A serving robot carries its trays well ahead of its wheels and needs weight low at the back. This part stands between a rear castor and the chassis.
- The castor's top plate is 60 × 60 mm and lies 70 mm above the floor; the chassis' underside lies at 120 mm.
- Four M6 screws on a 48 mm square pass from the chassis down through the castor plate.
- Each must weigh at least 1.3 kg.
- Room: 75 × 75 mm about the castor's swivel axis.
- The castor brings up to 350 N, on floors that are mopped daily.
- 400 a year.

The height is given: 120 - 70 = 50 mm. What remains is to put weight into a small block. Solid aluminium of this size would weigh 0.53 kg, so it has to be steel.

I saw it from 63.5 mm square bar of S235. That covers the 60 mm castor plate all round and stays inside the 75 mm room. Less its four holes, it weighs 63.5² × 50 × 7.85 g/cm³, about 1.53 kg. The castor's 350 N means nothing to such a section, so there is no reason to hollow it or shape it further.

The holes are 6.6 mm and run straight through, for the long screws. Tumbling takes the saw's burrs off, and zinc protects the block from mop water.

The part in build123d (millimetres):

```python
"""Rear riser. Solid steel: the robot's two rear risers are the counterweight to the trays. z = 0 is the top of the castor plate, 70 mm above the floor."""

from build123d import *

CLEAR = {3: 3.4, 4: 4.5, 5: 5.5, 6: 6.6, 8: 9}
CHASSIS_Z = 120
CASTOR_H = 70  # total height, floor to plate top
CASTOR_HX = 48  # bolt holes apart, along the plate's length
CASTOR_HY = 48  # bolt holes apart, along its width
RISER = 63.5


def grid(dx, dy, x=0, y=0):
    return [(x + i * dx / 2, y + j * dy / 2) for i in (-1, 1) for j in (-1, 1)]


def holes(points, d):
    """Round holes in the sketch at hand."""
    add([Pos(*p) * Face(Wire.make_circle(d / 2)) for p in points], mode=Mode.SUBTRACT)


with BuildPart() as riser:
    with BuildSketch():
        Rectangle(RISER, RISER)
        holes(grid(CASTOR_HX, CASTOR_HY), CLEAR[6])
    extrude(amount=CHASSIS_Z - CASTOR_H)

result = riser.part
```
